- Cushion on which a weight-loaded lever arm comes to rest, on top of a steel floor rail.
- Datum: the rail's top face, 100 mm wide, at the middle of the landing place.
- The arm lands with a flat steel end, 80 mm along the rail and 40 mm across. At rest this end is 36 mm above the rail.
- The rail has two M8 threads, 32 mm either side of the datum along the rail. Each screw comes with a steel bush, 12 mm across and 6 mm long, and a 16 mm washer; the head's top is 12 mm above the rail.
- Load: 1.6 kN at rest, several landings a minute. An arm dropped fully loaded brings about 540 J.
- Sweat, cleaning fluid, room temperature.
- 800 a year.

Natural rubber takes repeated landings, and compression moulding suits a thick block at this number. The block is 125 × 46 mm at its foot and 36 mm high, longer than the arm's end so that a slightly misplaced landing still meets rubber. Its sides taper 7°, which frees it from the mould.

The screws sit in 20 mm recesses on a 7 mm web. Their 6 mm bushes let the web be squeezed by 1 mm and no more. The 11.5 mm holes grip the 12 mm bushes. The heads end 24 mm below the top, which is the usable travel.

A 22 × 20 mm hollow, 22 mm deep, cores out the middle from below, so the thick section cures more evenly.

The block doesn't stop a dropped full arm: 540 J over 24 mm means a mean force of 22.5 kN, and it bottoms on the screw heads.

The model, in CadQuery:

```python
"""Bumper."""

import cadquery as cq

CORNER = 10
PLATE_CORNER = 6
RUBBER_HOLE = 11.5
RUBBER_WEB = 7
BUMPER, BUMPER_TAPER, BUMPER_PITCH, SCREW_RECESS = (125, 46, 36), 7, 64, 20
BUMPER_CORE = (22, 20, 22)


def bumper_core():
    profile = cq.Sketch().rect(*BUMPER_CORE[:2]).vertices().fillet(PLATE_CORNER).reset()
    return cq.Workplane("XY").placeSketch(profile).extrude(BUMPER_CORE[2], taper=2)


outline = cq.Sketch().rect(*BUMPER[:2]).vertices().fillet(CORNER).reset()

result = (
    cq.Workplane("XY")
    .placeSketch(outline)
    .extrude(BUMPER[2], taper=BUMPER_TAPER)
    .faces(">Z")
    .edges()
    .fillet(2)
    .faces(">Z")
    .workplane(origin=(0, 0, BUMPER[2]))
    .rarray(BUMPER_PITCH, 1, 2, 1)
    .cboreHole(RUBBER_HOLE, SCREW_RECESS, BUMPER[2] - RUBBER_WEB)
    .cut(bumper_core())
)
```
